This arm carries one motor of a caged quadcopter and ties the aircraft's centre to a ring round it. Four identical arms meet at the centre, 90° apart, in one plane.

Datum: the craft's vertical axis, with x along the arm. Two plates clamp the root from above and below out to x = 54, with M3 screws at x = 21.57, 31.5 and 49. The motor's axis is at x = 106.07. Its foot takes four M3 screws on a 16 mm circle, at 45° to the arm, and a 5.5 mm washer under its shaft must be reachable from below.

The outer end lies on the ring, whose outside radius is 190, over a seam at y = 0. M3 holes are at (185.5, ±8) and (180, ±3.8). Cage clips leave 16 mm free either side of the axis there. The motor lifts with 14 N; a knock puts 29 N on the outer end. Build 4,000 a year, as light as possible.

The knock governs: 29 N at 131 mm from the root screw at x = 49. A bar 12 wide and 5 thick has 8.8 × 5 mm left at that hole, so it sees about 103 MPa, even if the clamping plates help with nothing. Woven carbon fibre epoxy plate carries that easily and is light, and a flat part only needs drilling and routing.

The root ends in a right-angled point, so four arms meet as mitres with about 0.3 mm between them. Round the motor the arm widens to a lobed pad, 30 mm across, which backs up the four screws. A 7 mm hole in its middle gives access to the shaft's end screw and washer.

The outer end is a T, 30 mm wide, so that it bridges the seam with two screws on each side. That leaves 1 mm to the clips' room on either side. The tip is trimmed to 189.5 mm radius, just inside the ring's edge.

CAD program (build123d, mm):

```python
"""Arm."""

from math import cos, radians, sin, sqrt
from build123d import *

def sind(angle):
    return sin(radians(angle))


def cosd(angle):
    return cos(radians(angle))


def polar(r, angle, z=0.0):
    return Vector(r * cosd(angle), r * sind(angle), z)


M3_CLEAR = 3.2
RING_OUT = 190
RING_PAD_IN = 178
RING_END_IN = 176
BOLT_R, BOLT_PITCH = 185.5, 16
HEAD_BOLT_R, HEAD_BOLT_PITCH = 180, 7.6
ARM_W, ARM_T, ARM_HEAD_W, ARM_MITRE_GAP = 12, 5, 30, 0.2
ARM_PAD_W, ARM_PAD_IN, ARM_PAD_OUT, ARM_LOBE_AT, ARM_DIP_AT = 31, 23, 17.5, 10.5, 4
ARM_SHAFT_HOLE = 7
MOTOR_PITCH = 150
MOTOR_PCD = 16  # the standard 16 x 16 mount of a 2207 motor: four M3, opposite holes 16 apart
MOTOR_R = MOTOR_PITCH / sqrt(2)
STACK_PITCH = 30.5  # standard flight stack pattern
STACK_R, POST_R, ROOT_BOLT_R = STACK_PITCH / sqrt(2), 31.5, 49


def rounded(corners):
    """A face from corners (x, y, radius)."""
    with BuildSketch(mode=Mode.PRIVATE) as outline:
        Polygon(*[c[:2] for c in corners], align=None)
        for x, y, r in corners:
            if r:
                fillet(outline.vertices().sort_by_distance((x, y, 0))[0], r)
    return outline.sketch


MOTOR_BOLTS = [Pos(polar(MOTOR_PCD / 2, 45 + 90 * k)) for k in range(4)]
HEAD_BOLTS = [(r, side * pitch / 2) for r, pitch in ((BOLT_R, BOLT_PITCH), (HEAD_BOLT_R, HEAD_BOLT_PITCH)) for side in (1, -1)]

side, pad, head = ARM_W / 2, ARM_PAD_W / 2, ARM_HEAD_W / 2
lobes = [(ARM_LOBE_AT, pad - 2, 4), (ARM_DIP_AT, pad - 2.5, 3)]
half = [(side + ARM_MITRE_GAP, side, 0), (MOTOR_R - ARM_PAD_IN, side, 16),
        *[(MOTOR_R - x, y, r) for x, y, r in lobes], (MOTOR_R, pad, 3), *[(MOTOR_R + x, y, r) for x, y, r in lobes[::-1]],
        (MOTOR_R + ARM_PAD_OUT, side, 7), (RING_END_IN - 3, side, 4), (RING_PAD_IN, head - 5, 3), (RING_PAD_IN, head, 1), (RING_OUT, head, 0)]
outline = rounded([(ARM_MITRE_GAP, 0, 1), *[(x, -y, r) for x, y, r in half], *half[::-1]])
with BuildPart() as arm:
    with BuildSketch():
        add(outline)
        Circle(RING_OUT - 0.5, mode=Mode.INTERSECT)
    extrude(amount=ARM_T)
    with Locations((STACK_R, 0), (POST_R, 0), (ROOT_BOLT_R, 0), *HEAD_BOLTS):
        Hole(M3_CLEAR / 2)
    with Locations((MOTOR_R, 0)):
        Hole(ARM_SHAFT_HOLE / 2)
        with Locations(*MOTOR_BOLTS):
            Hole(M3_CLEAR / 2)

result = arm.part
```
